- Datum: slide's underside, centreline, and the block's face toward the carriage (x = 0); mm.
- Supports the free end of a ball screw, axis at height 40. Its 6000 bearing (26 × 8) sits at x = 8 to 16 and must slide as the base warms.
- Base: seats at height 27, under 0.5 shims, from ±23 outward to shoulders 2 high at -42.5 and +42.8. M5 threads at x = 9 and 4 mm dowels at x = 19, both at ±37; the dowels stand 8 proud. Between the seats a channel drops to height 8.
- The block must settle sideways to suit the screw before it is tightened.
- Two buffers with M4 studs 8 long, at ±24, height 63, x = 0. A crash presses them with about 5 kN.
- The ball nut's 48 flange then comes close, its screw heads first.
- Overhead cover: underside at 77, sloping to 72 at ±44.
- A bracket begins at x = 28.
- Needed: 500 a year.

The bearing must float lengthwise, the block must settle crosswise, and a crash must not move it. It is milled from 6061-T6 plate, 24 mm thick, with soles and bearing seat cut in one holding.

The 26 mm bore runs through, so the outer ring can slide either way. A recess 48 mm wide and 5 mm deep in the front takes the nut's screw heads in a crash.

The dowel slots run across the travel. The block can shift sideways, while the dowels still take the crash: 5 kN on two 4 mm pins is about 200 MPa in shear.

Tipping is the weak point. The buffers push 35.5 mm above the soles, and the rear edge lies only 15 mm behind the screws. That puts 5.9 kN in each M5, so they must be tightened to about 7 kN, and the threads in the base need a test. The feet are 11.5 mm thick and open from above for a key.

CAD program (FreeCAD, mm):

```python
"""Idle block."""

import math

import FreeCAD as App
import Part
from FreeCAD import Vector

PX = Vector(1, 0, 0)
NX = Vector(-1, 0, 0)
PZ = Vector(0, 0, 1)
SIDES = (-1, 1)
PITCH = {3: 0.5, 4: 0.7, 5: 0.8, 6: 1, 10: 0.75, 12: 1, 16: 1.5}  # fine pitches from M10 up
CLEAR = {3: 3.4, 4: 4.5, 5: 5.5, 6: 6.6}
DRILL_POINT, CORE_RUN_OUT = 140, 2.5  # degrees; pitches drilled beyond a blind thread
LEAD_IN = 0.5
DOWEL_D = 4
DOWEL_PRESS = 0.02
DOWEL_SLOT_L = 5
AXIS_Z = 40  # screw axis above the slide's underside
SEAT_Z = 27
IDLE_T = 24
IDLE_FOOT_Y = 42
IDLE_FOOT_Z = 39
IDLE_Y, IDLE_TOP_Z, IDLE_BELLY = 32, 71, (17, 19)
IDLE_SCREW_X, IDLE_DOWEL_X, IDLE_SCREW_Y = 9, 19, 37
IDLE_RECESS = 5  # takes the nut's screw heads in a crash
FOOT_SHIM_T = 0.5  # picked at assembly to bring the idle bearing to the nut's height
SOLE_Z = SEAT_Z + FOOT_SHIM_T
BUMPER_STUD = 8
BUMPER_AT = (24, 63)
NUT_FLANGE_D = 48
BEARING_OUTER = 26


def pair(x, y, z):
    return [Vector(x, side * y, z) for side in SIDES]


def mirrored(half):
    """The other half of an outline; a corner is (u, v, radius)."""
    return [(-u, v, r) for u, v, r in reversed(half)]


def whole(half):
    return half + mirrored(half)


IDLE_OUTLINE = whole([
    (*IDLE_BELLY, 2),
    (IDLE_BELLY[0], SOLE_Z, 5.5),
    (IDLE_FOOT_Y, SOLE_Z, 0.5),
    (IDLE_FOOT_Y, IDLE_FOOT_Z, 0),  # steps over the feet
    (IDLE_Y, IDLE_FOOT_Z, 0),
    (IDLE_Y, IDLE_TOP_Z, 0),
])


def outline_face(corners):
    """A face in the YZ plane, its corners rounded."""
    points = [Vector(0, u, v) for u, v, _ in corners]
    arcs = []
    for i, (_, _, r) in enumerate(corners):
        p = points[i]
        if not r:
            arcs.append((p, None, p))
            continue
        before = (points[i - 1] - p).normalize()
        after = (points[(i + 1) % len(points)] - p).normalize()
        half_angle = before.getAngle(after) / 2
        inward = (before + after).normalize()
        run = r / math.tan(half_angle)
        middle = p + inward * (r / math.sin(half_angle) - r)
        arcs.append((p + before * run, middle, p + after * run))
    edges = []
    for i, (start, middle, end) in enumerate(arcs):
        edges.append(Part.LineSegment(arcs[i - 1][2], start).toShape())
        if middle is not None:
            edges.append(Part.Arc(start, middle, end).toShape())
    return Part.Face(Part.Wire(edges))


def point_length(diameter):
    return diameter / 2 / math.tan(math.radians(DRILL_POINT / 2))


def tapped(point, way, m, depth):
    """Tools for a blind thread that runs from point along way."""
    core = round(m - PITCH[m], 2)
    core_depth = depth + CORE_RUN_OUT * PITCH[m]
    return [
        Part.makeCylinder(m / 2, depth, point, way),
        Part.makeCylinder(core / 2, core_depth, point, way),
        Part.makeCone(core / 2, 0, point_length(core), point + way * core_depth, way),
    ]


def lead_in(diameter, point, way, size=LEAD_IN):
    return Part.makeCone(diameter / 2 + size, diameter / 2, size, point, way)


def dowel_slot(point, depth):
    """A slot along Y with round ends, upwards from point."""
    r = (DOWEL_D + DOWEL_PRESS) / 2
    end = DOWEL_SLOT_L / 2
    s = end - r
    a, b = point + Vector(r, -s, 0), point + Vector(r, s, 0)
    c, d = point + Vector(-r, s, 0), point + Vector(-r, -s, 0)
    wire = Part.Wire([
        Part.LineSegment(a, b).toShape(),
        Part.Arc(b, point + Vector(0, end, 0), c).toShape(),
        Part.LineSegment(c, d).toShape(),
        Part.Arc(d, point + Vector(0, -end, 0), a).toShape(),
    ])
    return Part.Face(wire).extrude(PZ * depth)


block = outline_face(IDLE_OUTLINE).extrude(PX * IDLE_T)

# bearing seat
tools = [
    Part.makeCylinder(NUT_FLANGE_D / 2, IDLE_RECESS, Vector(0, 0, AXIS_Z), PX),
    Part.makeCylinder(BEARING_OUTER / 2, IDLE_T, Vector(0, 0, AXIS_Z), PX),
    lead_in(BEARING_OUTER, Vector(IDLE_T, 0, AXIS_Z), NX),
    lead_in(BEARING_OUTER, Vector(IDLE_RECESS, 0, AXIS_Z), PX),
]

# bumper studs
for point in pair(0, *BUMPER_AT):
    tools += tapped(point, PX, 4, BUMPER_STUD + 1.5)

# foot screws
for point in pair(IDLE_SCREW_X, IDLE_SCREW_Y, SOLE_Z):
    tools.append(Part.makeCylinder(CLEAR[5] / 2, IDLE_FOOT_Z - SOLE_Z, point, PZ))

# dowel slots
for point in pair(IDLE_DOWEL_X, IDLE_SCREW_Y, SOLE_Z):
    tools.append(dowel_slot(point, IDLE_FOOT_Z - SOLE_Z))

for tool in tools:
    block = block.cut(tool)

result = block.removeSplitter()
Part.show(result)
```
